- Job: takes power from a belt-driven flywheel and drives a large gear in a musical striking machine.
- Mating gear: 80 teeth, module 1.5, 15° right-hand helix, 15 wide, centred on the datum 0; centre distance 74.54 mm; step-down 5:1.
- Bearings: bore 15, 11 wide, from 48 to 59 mm on each side of 0.
- Flywheel: bore 15 with a 5 mm keyway, hub from 98 to 130 on the plus side, held by an M6 end screw and washer. A loose spacer fills the gap to the bearing.
- Speed 300 rpm; torque 3.4 N m rated, 6 N m peak; belt pull up to 150 N at 120.
- Greased teeth, dusty air.
- Make 200 a year.

A 5:1 step-down from 80 teeth leaves 16 teeth, with a root diameter of only 21.1 mm. A separate pinion on a 15 mm shaft would have (21.1 − 15) / 2 − 2.3 = 0.75 mm of metal over its keyway. So I cut the teeth on the shaft, left-handed, to mesh with the right-hand gear.

The body between the bearings is 20 mm, just under the tooth roots, so the hob runs out freely and the bearings get their shoulders. The teeth are 18 mm wide and cover the 15 mm gear with 1.5 mm to spare each side.

C45 is turned, hobbed and hardened at the teeth; the bearing seats are then ground. The belt bends the overhung end by 150 × 61 = 9.2 N m at the bearing's edge, or 28 MPa in 15 mm. The shaft stops at 129.5, so the end washer clamps the hub.

The model, in CadQuery:

```python
"""Pinion shaft. The pinion is cut on its shaft, left-handed"""

from math import acos, atan2, cos, degrees, pi, radians, sin, tan
import cadquery as cq

SLIP = 0.02  # slip fit, off the shaft
RACE = 0.01  # interference of a bearing ring
EDGE = 0.5  # lead-in chamfer
PITCH = {4: 0.7, 5: 0.8, 6: 1, 8: 1.25}
BEARING = {"6202": (15, 35, 11), "6001": (12, 28, 8), "626": (6, 19, 6)}
KEY_W = 5
KEY_SEAT = 3
MODULE = 1.5
HELIX = 15
PINION_Z = 16
BACKLASH = 0.1
PINION_W = 18
SHAFT_D = 15
SHOULDER_D = 21
BEARING_Y = 48  # inner face of the main bearings
BEARING_OUT_Y = BEARING_Y + BEARING["6202"][2]
END_TAP = 17  # depth of the M6 thread in the flywheel end
BELT_Y = 120
HUB_FRONT = 10


def polar(r, angle):
    return r * cos(radians(angle)), r * sin(radians(angle))


def turned(points):
    """A body of revolution about z through (r, z) points."""
    return cq.Workplane("XZ").polyline(points).close().revolve(360, (0, 0), (0, 1))


def tap_drill_depth(d, depth):
    return depth + 2.5 * PITCH[d]


def tapped(d, depth):
    """The room of a blind tapped hole that goes down from z = 0."""
    core, floor = (d - PITCH[d]) / 2, -tap_drill_depth(d, depth)
    return turned([(0, 0), (d / 2, 0), (d / 2, -depth), (core, -depth), (core, floor), (0, floor - 0.6 * core)])


def key_seat(d, z, length):
    """The pocket of a key on the +x side of a shaft."""
    return cq.Workplane("YZ", origin=(d / 2 - KEY_SEAT, 0, z)).slot2D(length, KEY_W, 90).extrude(KEY_W)


def tip_radius(teeth):
    return MODULE * teeth / 2 / cos(radians(HELIX)) + MODULE


def helical_teeth(teeth, width, hand):
    """Involute teeth of 20 degrees; at z = 0 one of them points along +x."""
    pitch_r = tip_radius(teeth) - MODULE
    pressure = atan2(tan(radians(20)), cos(radians(HELIX)))
    base_r, tip_r, root_r = pitch_r * cos(pressure), pitch_r + MODULE, pitch_r - 1.25 * MODULE
    twist = hand * degrees(width * tan(radians(HELIX)) / pitch_r)

    def half(r):
        roll = acos(min(base_r / r, 1))
        return degrees(pi / 2 / teeth - BACKLASH / 2 / pitch_r + tan(pressure) - pressure - tan(roll) + roll)

    radii = [root_r + (tip_r - root_r) * k / 6 for k in range(7)]
    step = 360 / teeth
    section = cq.Workplane("XY", origin=(0, 0, -width / 2)).moveTo(*polar(root_r, -twist / 2 - half(root_r)))
    for k in range(teeth):
        a = k * step - twist / 2
        section = (
            section.spline([polar(r, a - half(r)) for r in radii[1:]], includeCurrent=True)
            .threePointArc(polar(tip_r, a), polar(tip_r, a + half(tip_r)))
            .spline([polar(r, a + half(r)) for r in radii[-2::-1]], includeCurrent=True)
            .threePointArc(polar(root_r, a + step / 2), polar(root_r, a + step - half(root_r)))
        )
    return section.close().twistExtrude(width, twist)


def shaft(steps):
    """steps: (diameter, from z, to z), in order. Steps down and both ends are chamfered."""
    points = [(0, steps[0][1])]
    for before, (d, z0, z1), after in zip([(0,), *steps], steps, [*steps[1:], (0,)]):
        points += [(d / 2 - EDGE, z0), (d / 2, z0 + EDGE)] if d - before[0] > 3 * EDGE else [(d / 2, z0)]
        points += [(d / 2, z1 - EDGE), (d / 2 - EDGE, z1)] if d - after[0] > 3 * EDGE else [(d / 2, z1)]
    return turned(points + [(0, steps[-1][2])])


FLY_END = BELT_Y + HUB_FRONT - EDGE
FLY_KEY_Y, FLY_KEY_L = BELT_Y - 7, 25
PINION_SEATS = ((-BEARING_OUT_Y - 1, -BEARING_Y), (BEARING_Y, BEARING_OUT_Y))


def pinion_spindle():
    seat = SHAFT_D + RACE
    return shaft(
        [
            (seat, *PINION_SEATS[0]),
            (SHOULDER_D - 1, -BEARING_Y, BEARING_Y),
            (seat, *PINION_SEATS[1]),
            (SHAFT_D - SLIP, BEARING_OUT_Y, FLY_END),
        ]
    ).cut(tapped(6, END_TAP).translate((0, 0, FLY_END)))


result = (
    pinion_spindle()
    .union(helical_teeth(PINION_Z, PINION_W, -1))
    .cut(key_seat(SHAFT_D, FLY_KEY_Y, FLY_KEY_L))
)
```
